The round top plate of a mower deck, 2.5 mm thick, carries the motor and cutter at its middle and hangs from four lugs. Each side needs a stiffener under the plate, from the front lug to the rear one.

Datum: the plate's underside and the blade's axis.

- Lugs stand above the plate, 215 mm to each side, 280 mm behind and 220 mm ahead of the axis. Their feet are 60 mm long, fore and aft.
- The deck's side wall has an inside radius of 380 mm.
- The highest turning point of the knives' fastenings is 43.5 mm below the plate.
- Worst load for each side: 545 N at the axis, between the lugs.
- Flying clippings and stones.
- 600 a year.

The room above the knives fixes how deep this stiffener can be. I take a strip of 3 mm S235, 25 mm deep, which leaves 18.5 mm over the turning fastenings. It stands on edge directly under the lugs' feet, so their pull does not have to bend the thin plate.

The load gives 545 N × 280 × 220 / 500 = 67 N m. The strip alone would be stressed to about 215 MPa, close to yield. Welded to the plate, with a 50 mm width of it acting as a flange, it sees about 110 MPa.

The strip is 624 mm long. It runs on past both lugs and ends at the side wall. The lower corners have a 3 mm radius. Laser cutting needs no bend or hole, and the part is powder coated with the deck.

The model, in build123d:

```python
"""Deck runner, drawn upside down: z = 0 is the plate's underside and z points down. x points forward, with x = 0 abreast of the blade's axis."""

import math
from build123d import *

SHEET = 3
CUT_D = 740
DECK_R = CUT_D / 2 + 10
RUNNER_H = 25
ARM_X = 215


def both_halves(corners):
    """A symmetric outline from the corners of its right half."""
    return [*corners, *[(-c[0], *c[1:]) for c in corners[::-1]]]


def path(points, radii, closed=False):
    """A wire through points, with each corner rounded by its radius."""
    turns, count = [], len(points)
    for k, (p, r) in enumerate(zip(points, radii)):
        if not r or not closed and k in (0, count - 1):
            turns.append([p])
            continue
        a, b = (points[k - 1] - p).normalized(), (points[(k + 1) % count] - p).normalized()
        half = math.radians(a.get_angle(b)) / 2
        turns.append([p + a * (r / math.tan(half)), p + (a + b).normalized() * (r / math.sin(half) - r), p + b * (r / math.tan(half))])
    edges = []
    for k, turn in enumerate(turns):
        if len(turn) == 3:
            edges.append(Edge.make_three_point_arc(*turn))
        following = turns[(k + 1) % count][0]
        if (closed or k < count - 1) and (following - turn[-1]).length > 1e-6:
            edges.append(Edge.make_line(turn[-1], following))
    return Wire(edges)


def contour(corners, radius=0):
    """A sketch face through corners (u, v) or (u, v, radius)."""
    if sum(a[0] * b[1] - a[1] * b[0] for a, b in zip(corners, [*corners[1:], corners[0]])) < 0:
        corners = corners[::-1]
    return Face(path([Vector(c[0], c[1]) for c in corners], [c[2] if len(c) > 2 else radius for c in corners], closed=True))


def rib(corners):
    """A rib that stands on z = 0, from the corners of its right half."""
    with BuildPart() as part:
        with BuildSketch(Plane.XZ):
            add(contour(both_halves(corners)))
        extrude(amount=SHEET / 2, both=True)
    return part.part


def half_chord(offset, radius=DECK_R + SHEET / 2):
    """How far a rib runs, each way, that passes the blade's axis at this offset."""
    return math.floor(math.sqrt(radius**2 - (abs(offset) + SHEET / 2) ** 2))


end = half_chord(ARM_X, DECK_R)

result = rib([(end, 0), (end, RUNNER_H, 3)])
```
